- The gold cap that a user presses to get soap. Soap doesn't touch it from inside.
- Datum: the flat top of a fixed collar, 32 mm across.
- Carrier tube: rises from the collar. At rest it is 10.9 mm across at +12.5 and 10.4 mm at its flat end, +37.1, whose edge has a 0.5 mm chamfer. It takes the push on that end.
- The cap moves 11.5 mm down with the tube and must not hit the collar.
- Spout: a level tube, 6 mm across, enters from one side with its axis at +33 and runs on into the carrier tube.
- Load: up to 60 N from a finger or palm, 10 N sideways, and 10 N at the spout's end, 49 mm from the axis.
- Wet hands every day; polished gold look all round.
- 200,000 a year.

A finger needs a broad, smooth top, while the cap should look slim. So the body is 15 mm across and flares to 18.6 mm at a slightly domed top. The lower edge is at +12.5, which leaves 1 mm over the collar at full stroke, and 26.8 mm of height covers both tube end and spout.

The inside is a plain tapered bore with 0.05 mm of play on the tube, for cement. The push goes straight from the 2.2 mm roof into the tube's end. Walls of 2.0 to 2.5 mm without ribs keep sink marks off the polished face.

ABS is moulded in a polished cavity and then metallised under vacuum. A side pin forms the 6.05 mm hole for the spout. Parting line and gate lie on the rim of the top, the least conspicuous edge that the flare allows.

The part in CadQuery (millimetres):

```python
"""Head. Origin: the lower edge."""

from math import radians, sqrt, tan
import cadquery as cq

DRAFT = 0.6  # degrees
SLIP = 0.05  # play of slip fits and cemented seats, on the diameter
COLLAR_H = 22
COLLAR_Z = 112.5
EDGE_R = 0.5
SLEEVE_D, SLEEVE_SHOWN = 11.2, 12.5
SLEEVE_SUNK = 11
LAND_L = 9
HEAD_D, HEAD_H, TOP_D, TOP_T, TOP_RISE, FLARE_H = 15, 26.8, 18.6, 0.9, 0.4, 1.8
ROOF_T = 2.2
SPOUT_UP = 20.5
SPOUT_D = 6
SLEEVE_Z = COLLAR_Z + COLLAR_H - SLEEVE_SUNK
HEAD_Z = COLLAR_Z + COLLAR_H + SLEEVE_SHOWN


def lean(length, draft=DRAFT):
    """What draft takes off a radius over this length."""
    return length * tan(radians(draft))


rim, rim_r = HEAD_H - TOP_RISE - TOP_T, (TOP_D - TOP_T) / 2
neck = (HEAD_D / 2 + lean(rim - FLARE_H), rim - FLARE_H)
roof, socket = HEAD_H - ROOF_T, (SLEEVE_D + SLIP) / 2 - lean(HEAD_Z - SLEEVE_Z - LAND_L)
dome_r = (rim_r**2 + TOP_RISE**2) / (2 * TOP_RISE)
dome_mid = (rim_r / 2, HEAD_H - dome_r + sqrt(dome_r**2 - (rim_r / 2) ** 2))

head = (
    cq.Workplane("XZ")
    .moveTo(0, 0)
    .lineTo(HEAD_D / 2, 0)
    .lineTo(*neck)
    .tangentArcPoint((rim_r, rim), relative=False)
    .threePointArc((TOP_D / 2, rim + TOP_T / 2), (rim_r, rim + TOP_T))
    .threePointArc(dome_mid, (0, HEAD_H))
    .close()
    .revolve(360, (0, 0), (0, 1))
    .faces("<Z")
    .edges()
    .fillet(EDGE_R)
)

bore = (
    cq.Workplane("XZ")
    .polyline([(0, 0), (socket, 0), (socket - lean(roof), roof), (0, roof)])
    .close()
    .revolve(360, (0, 0), (0, 1))
    .faces(">Z")
    .edges()
    .fillet(EDGE_R)
)

spout = (
    cq.Workplane("YZ", origin=(0, 0, SPOUT_UP))
    .circle((SPOUT_D + SLIP) / 2)
    .extrude(TOP_D)
)

result = head.cut(bore).cut(spout)
```
